- A hand lever that draws a hook tight across a drone's folding arm joint, swinging 90° to open.
- Datum: its pivot; x along the arm, y toward the joint, z up.
- Pivot: two 8 mm pins, from ears whose inner faces are at z = ±13.5.
- Hook: 10 thick, on a 6 mm headed pin with a clip, at (-10, -3). It pulls 3.8 kN at worst.
- Fixed block: its face is at y = 17 and must stop the open lever.
- Shut, the tip rests on a land at y = 5, x = 121 to 141.
- A sprung catch at x = 131 grips one long edge, at z = 28 or -28 depending on the arm.
- A proximity switch faces the lever at (54, -7.5), z = 25, and needs a 1.5 gap.
- Gloved hands, rain. 600 a year.

The hook sits 10.4 mm from the pivot and the tip 142 mm, which is where the hand's leverage comes from. Two inner ribs carry the pins, one on each side of the hook. At 3.8 kN each rib takes 1.9 kN: 33 MPa at the pivot, and 65 MPa at the hook's pin, where the rib is cut to 4.9 mm for the head and clip. A356-T6 bears both.

The ribs, a 3 mm cover plate and a cranked tip in one piece suit investment casting. Both pin holes are reamed through both ribs in a jig.

The tail is square and ends 17 mm behind the pivot, as far as the block's face, so it stops the lever at 90°. The tip steps inward to its land and has an undercut barb on each edge, so one casting serves left and right arms. The flat back lies 1.5 mm from the switch.

CAD program (CadQuery, mm):

```python
"""Latch lever, drawn with its pivot at x = -45, y = -54, not at the origin. A flat cover over the joint; its square tail is the open stop, and the catch hooks behind a barb on either edge of its tip."""

import math
import cadquery as cq

HOLE_LEAD = 0.3
LEVER_PIVOT = (-45, -54)
HOOK_PIVOT = (-55, -57)
LEVER_FACE, LEVER_WALL, LEVER_TAIL, LEVER_TIP = -66, 3, -62, 97
LEVER_REST, LEVER_TIP_T, LEVER_H, LEVER_CRANK = -49, 4, 34, (47, 70)
RIB_Z = (5.6, 12.9)
RIB_STEP = 10.5
LEVER_PIN_D = 8
HOOK_PIN_D = 6
BARB_H = 6
BARB_ANGLE = 25
CATCH_X = 86
CATCH_T = 10


def tan(a):
    return math.tan(math.radians(a))


def outline(points):
    """A sketch through points (u, v) or (u, v, corner radius)."""
    flat = [p[:2] for p in points]
    sketch = cq.Sketch().polygon(flat + flat[:1])
    for u, v, r in (p for p in points if len(p) == 3):
        sketch = sketch.vertices(cq.selectors.NearestToPointSelector((u, v, 0))).fillet(r).reset()
    return sketch


LEVER_BACK, BARB_FOOT = LEVER_FACE + LEVER_WALL, (LEVER_REST - LEVER_TIP_T, LEVER_H - BARB_H)

(tip, foot), (bend, flat) = BARB_FOOT, LEVER_CRANK
part = (
    cq.Workplane("XY")
    .placeSketch(outline([(LEVER_TAIL, LEVER_FACE), (bend, LEVER_FACE, 8), (flat, tip, 8), (LEVER_TIP, tip), (LEVER_TIP, LEVER_REST), (flat, LEVER_REST, 8), (bend - 1, LEVER_BACK, 5), (LEVER_TAIL, LEVER_BACK)]))
    .extrude(40, both=True)
)

gusset = (
    cq.Workplane("XY", origin=(0, 0, 31))
    .polyline([(-30, LEVER_BACK), (-18, -55), (flat - 3, -52), (bend, LEVER_BACK - 1), (-30, LEVER_BACK - 1)])
    .close()
    .extrude(3)
)

rib = (
    cq.Workplane("XY", origin=(0, 0, RIB_Z[0]))
    .placeSketch(outline([(LEVER_TAIL, LEVER_BACK), (8, LEVER_BACK), (-38, -46.5, 8), (-56, -46.5, 4), (LEVER_TAIL, -54)]))
    .extrude(RIB_Z[1] - RIB_Z[0])
)
# for the hook pin's head and clip
rib = rib.cut(
    cq.Workplane("XY", origin=(LEVER_TAIL, LEVER_BACK, RIB_STEP))
    .box(HOOK_PIVOT[0] + 4.8 - LEVER_TAIL, -40 - LEVER_BACK, RIB_Z[1] - RIB_STEP, centered=False)
)

barb = (
    cq.Workplane("YZ", origin=(CATCH_X - CATCH_T / 2 - 2, 0, 0))
    .polyline([(tip + 1, foot), (tip, foot), (tip - BARB_H * tan(BARB_ANGLE), LEVER_H), (tip + 1, LEVER_H)])
    .close()
    .extrude(CATCH_T + 4)
)

for feature in (gusset, rib, barb):
    part = part.union(feature).union(feature.mirror("XY"))

part = part.intersect(
    cq.Workplane("XZ")
    .placeSketch(outline([(LEVER_TAIL, -30), (LEVER_TAIL + 10, -40), (36, -40), (60, -LEVER_H), (LEVER_TIP, -LEVER_H, 4), (LEVER_TIP, LEVER_H, 4), (60, LEVER_H), (36, 40), (LEVER_TAIL + 10, 40), (LEVER_TAIL, 30)]))
    .extrude(80)
)

for pivot, z, d in ((LEVER_PIVOT, RIB_Z[1], LEVER_PIN_D + 0.1), (HOOK_PIVOT, RIB_STEP, HOOK_PIN_D)):
    part = (
        part.copyWorkplane(cq.Workplane("XY", origin=(0, 0, z)))
        .pushPoints([pivot])
        .cskHole(d, d + 2 * HOLE_LEAD, 90, depth=2 * z + 1)
    )

result = part
```
